Fixed blade rows stand between the upper rotor rows of a turbomolecular pump. The rotor is one piece and already in place, so each row goes in from the sides as two equal halves; design that half. Three rows a pump make 18,000 halves a year.

Measure from the half's underside. The rotor row below ends at −0.9 and the next begins at 4.1; keep about 1 mm clear. Rotor blades lean at 22° to 45°, have roots at radius 26 to 36 and tips at 49.5, and turn anticlockwise seen from above with their top edges leading. Yours must lean the other way. The rotor's hub has radius 22.

Rings above and below clamp the row with 700 N between flat lands from radius 50.1 to 52. The upper ring's skirt, bore 104.1 mm, surrounds it. Thickness at the lands: 0.5 mm at most.

At 18,000 halves a year a stamping die pays, and it can shear the blades and bend them up in the same sheet. Stainless 304 of 0.3 mm stays within the limit at the lands.

Each half has 28 blades from radius 26 to 48.4, bent up by 38°, so one shape serves all three rows. The tips rise to 3.1 mm, which leaves 1 mm under the next rotor row. Each blade stays attached along one long edge. Slots 0.4 mm wide free its two ends past the bend, and webs about 0.8 mm wide remain between blades.

The sheet's rim ends at radius 50, just inside the lands. Six tabs, 6 mm wide and reaching 51.8, are what the rings clamp. Their corners come within 0.2 mm of the skirt and so centre the half. The inner edge, at radius 23, runs 1 mm from the hub.

CAD program (FreeCAD, mm):

```python
"""Upper stator."""

from math import degrees, radians, tan
import FreeCAD as App
import Part
from FreeCAD import Vector

HUB_R = 22
UPPER_STATOR = (HUB_R + 1, 26, 28, 38)
SHEET, WEB, RELIEF, BEND_R, BEND_K, VANE_R, STATOR_R = 0.3, 0.8, 0.4, 0.3, 0.38, 48.4, 50
TAB_R, TAB_W, TAB_ANGLES = 51.8, 6, range(15, 180, 30)
ORIGIN, X, Z = Vector(0, 0, 0), Vector(1, 0, 0), Vector(0, 0, 1)


def slope(run, angle):
    return run * tan(radians(angle))


def vane_outline(root, count):
    """One stator blade in the flat; it is sheared along these points and stays fast between the last and the first."""
    return [(-VANE_R, WEB / 2), *[(-r, slope(r, 180 / count) - WEB / 2) for r in (VANE_R, root)], (-root, WEB / 2)]


def vane_reliefs(root, count):
    """The slots that free the ends of a blade and reach past its bend."""
    _, (tip, wide), foot, (_, fast) = vane_outline(root, count)
    return [[(x, fast - SHEET / 2), (x + RELIEF, fast - SHEET / 2), (x + RELIEF, y), (x, y)] for x, y in ((tip - RELIEF, wide), foot)]


def plate(outline):
    """A piece of the sheet, lying on the XY plane."""
    points = [Vector(x, y, 0) for x, y in outline]
    return Part.Face(Part.makePolygon(points + points[:1])).extrude(Vector(0, 0, SHEET))


def around(shape, count):
    """Copies of a shape, clockwise over the half circle."""
    return [shape.rotated(ORIGIN, Z, -180 / count * i) for i in range(count)]


def stator_half(bore, root, count, angle):
    """Its blades rise clockwise, against those of the rotor."""
    flat, allowance = vane_outline(root, count)[::-1], radians(angle) * (BEND_R + BEND_K * SHEET)
    hinge = Vector(0, WEB / 2, SHEET + BEND_R)

    leaf = plate([(x, max(y - allowance, WEB / 2)) for x, y in flat])
    fast_face = min(leaf.Faces, key=lambda f: f.CenterOfMass.y)
    bend = fast_face.revolve(hinge, X, angle)
    vane = bend.fuse(leaf.rotated(hinge, X, angle)).removeSplitter()

    disc, hole = [Part.makeCylinder(r, SHEET, ORIGIN, Z, 180) for r in (STATOR_R, bore)]
    tab = Part.makeBox(TAB_R - VANE_R, TAB_W, SHEET, Vector(VANE_R, -TAB_W / 2, 0))
    part = disc.cut(hole).multiFuse([tab.rotated(ORIGIN, Z, a) for a in TAB_ANGLES]).removeSplitter()

    slot = plate(flat).multiFuse([plate(outline) for outline in vane_reliefs(root, count)]).removeSplitter()
    part = part.cut(around(slot, count))
    return part.multiFuse(around(vane, count)).removeSplitter()


result = stator_half(*UPPER_STATOR)
Part.show(result)
```
